Please design the scale plate of a 160 mm vacuum gauge, class 1.5. Positions are from the pointer axis, x to the right and y up.

The scale runs from 0 to -100 kPa over 270°, anticlockwise from 45° below the right-hand horizontal, in 2 kPa divisions. The pointer's tip is 1 mm wide and reaches 64 mm.

The plate rests on two shoulders with 6 mm pilots at (±15.5, -41.5), and the contact unit's foot clamps it from the front. Three things reach into or through it: the pointer's hub, 3.6 mm in diameter, on the axis; a wire spigot, 8.5 mm, at (0, -42); and the shank of the zero stop, 1.5 mm, at (40.8, -42.6).

It goes in through a 152.4 mm case mouth. The 146.5 mm bezel opening must show nothing behind it. The gauge hangs on its stem, so allow 40 g. Temperatures run from -60 to +60 °C. Quantity: 10,000 a year.

A flat disc does this job, laser cut from 0.6 mm aluminium 5052-H32. It weighs 17,200 mm² x 0.6 mm x 0.0027 g/mm³ = 28 g; steel of the same thickness would weigh about 81 g, twice the allowance.

At 148 mm the edge lies 0.75 mm behind the bezel's all round, and the disc still passes the case mouth with 2.2 mm to spare on each side.

There are 51 ticks, 5.4° apart, from 62 to 67 mm radius, so the pointer's tip overlaps them by 2 mm. Every fifth starts further in, at 60 mm, and every tenth has a 2 mm wide bar at its inner end, so a reading can be counted from a distance. The ticks are recessed 0.3 mm and black on a white face. The laser cuts only the outline and the holes; the ticks are engraved afterwards.

With ticks alone, a reader who counts from the wrong end would take -80 kPa for -20. So the six bars are marked 0, -20, -40, -60, -80 and -100, anticlockwise from the zero at lower right. The figures are upright, printed in black, 5 mm high and centred 49 mm from the axis, with "kPa" at (0, 30) and the class, "cl. 1.5", below it at (0, 22). Even "-100", about 14 mm wide, stays within 56 mm of the axis, inside the bars. The plate is screen printed after engraving, located by its pilot holes, and before the zero stop goes in, while the face is still flat.

The pilot holes are 6.2 mm. Their play can turn the dial about them by 0.2 / 31 = 0.0065 rad. At the top tick, 103.5 mm away, that is 0.67 mm or 0.23 kPa, about a sixth of the class limit. The hub gets a 5 mm hole, so it never rubs.

CAD program (CadQuery, mm):

```python
"""Dial."""

from math import asin, cos, degrees, radians, sin
import cadquery as cq


def polar(r, angle):
    return r * cos(radians(angle)), r * sin(radians(angle))


ZERO_ANGLE, SWEEP = -45, 270
DIAL_D = 148
DIAL_T = 0.6
DIVISIONS, TICK_DEPTH = 50, 0.3
TICKS = [(1, 62, 67, 0.6), (5, 60, 67, 0.6), (10, 56.5, 63.5, 2)]  # at every nth division: from, to, width
# Printed in black, so not in the solid: 0, -20, -40, -60, -80 and -100 at the 2 mm bars, anticlockwise from ZERO_ANGLE,
# upright, 5 mm high and centred 49 mm from the axis; "kPa" at (0, 30) and "cl. 1.5" at (0, 22).
FOOT_Y = -41.5
FEET = [(-15.5, FOOT_Y), (15.5, FOOT_Y)]
PILOT_HOLE = 6.1
NEEDLE_W = 1
PIN_D, STOP_R = 1.5, 59
WIRE_WAY, WIRE_Y = 8.5, -42  # the wire spigot: its diameter and its y
STOP_AT = polar(STOP_R, ZERO_ANGLE - degrees(asin((NEEDLE_W + PIN_D) / 2 / STOP_R)))
DIAL_HOLES = [(5, 0, 0), (PIN_D + 0.1, *STOP_AT), (WIRE_WAY + 0.5, 0, WIRE_Y), *[(PILOT_HOLE + 0.1, *p) for p in FEET]]

dial = cq.Workplane("XY").circle(DIAL_D / 2).extrude(DIAL_T)
for d, x, y in DIAL_HOLES:
    dial = dial.faces(">Z").workplane(origin=(0, 0, 0)).pushPoints([(x, y)]).hole(d)
for every, r0, r1, width in TICKS:
    ticks = (
        cq.Workplane("XY", origin=(0, 0, DIAL_T))
        .polarArray((r0 + r1) / 2, ZERO_ANGLE, SWEEP, DIVISIONS // every + 1)
        .rect(r1 - r0, width)
        .extrude(-TICK_DEPTH)
    )
    dial = dial.cut(ticks)

result = dial
```
